In a two-stage vacuum pump the first rotor drives the second through a short shaft, which also runs in the bearing between them. Datum: the wall face behind the first rotor, y rearward, mm.

- First rotor, at negative y: two iron halves with a common end seat, 100 in diameter, its floor at y −22. On radius 38 each half has an 8 mm dowel hole in its middle and M10 threads 38° to either side. The rotor's end runs 0.30 from the wall and moves up to 0.18 rearward as it warms.
- Bearing: roller type, inner ring 40×52×23 from y 7. It lets the shaft slide.
- Second rotor: held lengthwise by its own bearing. Bore 35 from y 30.5, key 10×8×40 from y 34. Two 10 mm springs cross the bore, the nearer centred on y 85.5.
- Loads: 277 N·m if the second rotor sticks on starting; 3.5 kN on the bearing.

Yearly need: 400.

The shaft has to turn the second rotor without pushing it, since the first rotor grows towards it. So its 34.97 mm end slides in the 35 mm bore, and a key carries the torque.

I chose 42CrMo4 bar, turned and then ground between centres. The key seat is the weakest place in torsion: it leaves a section modulus of about 7,750 mm³, so 277,000/7,750 = 36 MPa.

The shaft ends at y 79. The nearer spring's edge is at 80.5, which leaves 1.5 mm.

The bearing's ring is shrunk on with 0.012 mm of interference, against a 50 mm shoulder. The shaft bends little, even in the 39.4 mm undercut there: 3,500 x 11.5/(π x 39.4³/32) = 7 MPa. Undercuts 0.3 mm deep on both sides of the bearing seat let the grinding wheel finish up to the shoulders.

A flange, one piece with the shaft, is let into the rotor and joins its halves with four sunk screws and two dowels. It stays 0.5 mm from the wall, 0.2 mm below the rotor's end.

The part in CadQuery (millimetres):

```python
"""Rear shaft. Its y = 0 is the brief's wall face, but y points forward here, so the bearing seat and the second rotor's end lie at negative y."""

from math import cos, radians, sin, tan
import cadquery as cq

CHAMFER = 1
CENTRE_D = 6
LEAD_L = 1  # seats and journals begin with a lead-in of 30 degrees
LEAD = LEAD_L * tan(radians(30))
UNDERCUT, UNDERCUT_L, UNDERCUT_R = 0.3, 2.5, 0.8  # DIN 509 E, at each ground shoulder
REAR_Y = -244
SECOND_L = 85
PARTITION_L = 50
PARTITION_Y = REAR_Y + SECOND_L
STEP_Y = PARTITION_Y + PARTITION_L
SECOND_MID = REAR_Y + SECOND_L / 2
DOWEL_D = 8
SLIP_FIT = 0.03
BEARING_FIT = 0.012
PIN_FIT = 0.02
FLANGE_D = 100
FLANGE_T = 22
FLANGE_SCREW_R = 38
FLANGE_SCREW_ANGLE = 38
FLANGE_SINK = 11.5
FLANGE_SUNK = 0.5  # from the wall, so that only the rotor's ground end comes near it
SPRING_ROOM = 13.5
ROTOR_KEY_Y, ROTOR_KEY_L = PARTITION_Y - 4, 40
MIDDLE_BEARING = (40, 52, 90, 23)  # NU 308 C3: its rollers let the shaft slide as the first rotor grows
INNER_SEAL = (50, 68, 8)
MIDDLE_BEARING_AT = 7
MIDDLE_SEAT_L = MIDDLE_BEARING_AT + MIDDLE_BEARING[3]
SHAFT_D = 35
KEYS = {32: (8, 7, 4), 35: (10, 8, 5), 38: (10, 8, 5)}  # by seat: width, height, depth. This shaft takes the one for 35, which is that of DIN 6885
CLEAR = {4: 4.5, 5: 5.5, 6: 6.6, 8: 9, 10: 11, 12: 13.5, 16: 17.5}
CAP_HEAD = {5: (8.5, 4), 6: (10, 5), 8: (13, 6), 10: (16, 8)}  # ISO 4762: head, key


def polar(r, angle):
    return r * cos(radians(angle)), r * sin(radians(angle))


FLANGE_SCREWS = [polar(FLANGE_SCREW_R, half + i * FLANGE_SCREW_ANGLE) for half in (0, 180) for i in (-1, 1)]
FLANGE_DOWELS = [(FLANGE_SCREW_R, 0), (-FLANGE_SCREW_R, 0)]


def journals(section, start, steps):
    """Continues the half section of a shaft that steps down through (diameter, end). Each step runs from an undercut to a lead-in."""
    ramp = UNDERCUT_L - UNDERCUT / tan(radians(15))
    for d, end in steps:
        r = d / 2
        section = (
            section
            .lineTo(r - UNDERCUT + UNDERCUT_R, start)
            .tangentArcPoint((-UNDERCUT_R, -UNDERCUT_R))
            .lineTo(r - UNDERCUT, start - ramp)
            .lineTo(r, start - UNDERCUT_L)
            .lineTo(r, end + LEAD_L)
            .lineTo(r - LEAD, end)
        )
        start = end
    return section


REAR_STEPS = [(INNER_SEAL[0], -MIDDLE_BEARING_AT), (MIDDLE_BEARING[0] + BEARING_FIT, -MIDDLE_SEAT_L),
              (SHAFT_D - SLIP_FIT, SECOND_MID + SPRING_ROOM - STEP_Y)]

# The shafts are ground between centres of 60 degrees.
CENTRE_L = CENTRE_D / 2 / tan(radians(30))

collar, shoulder = REAR_STEPS[0]
rear_end = REAR_STEPS[-1][1]
flange_r = (FLANGE_D - SLIP_FIT) / 2

# The flange that is let into the end of the first rotor, from its inner face outward, and the collar
section = (
    cq.Workplane("XY")
    .moveTo(0, FLANGE_T - CENTRE_L)
    .lineTo(CENTRE_D / 2, FLANGE_T)
    .lineTo(flange_r - CHAMFER, FLANGE_T)
    .lineTo(flange_r, FLANGE_T - CHAMFER)
    .lineTo(flange_r, FLANGE_SUNK)
    .lineTo(collar / 2 + UNDERCUT_R, FLANGE_SUNK)
    .tangentArcPoint((-UNDERCUT_R, -UNDERCUT_R))
    .lineTo(collar / 2, shoulder)
)
shaft = (
    journals(section, shoulder, REAR_STEPS[1:])
    .lineTo(CENTRE_D / 2, rear_end)
    .lineTo(0, rear_end + CENTRE_L)
    .close()
    .revolve(360, (0, 0, 0), (0, 1, 0))
)

# Flange holes, sunk from the rear
shaft = (
    shaft.copyWorkplane(cq.Workplane("XZ"))
    .pushPoints(FLANGE_SCREWS)
    .cboreHole(CLEAR[10], CAP_HEAD[10][0] + 2, FLANGE_SINK)
)
shaft = (
    shaft.copyWorkplane(cq.Workplane("XZ"))
    .pushPoints(FLANGE_DOWELS)
    .hole(DOWEL_D - PIN_FIT)
)

# Key seat
key_w, key_h, key_depth = KEYS[SHAFT_D]
key = (
    cq.Workplane("YZ", origin=(SHAFT_D / 2 - key_depth, ROTOR_KEY_Y - STEP_Y, 0))
    .slot2D(ROTOR_KEY_L, key_w)
    .extrude(key_h)
)

result = shaft.cut(key)
```
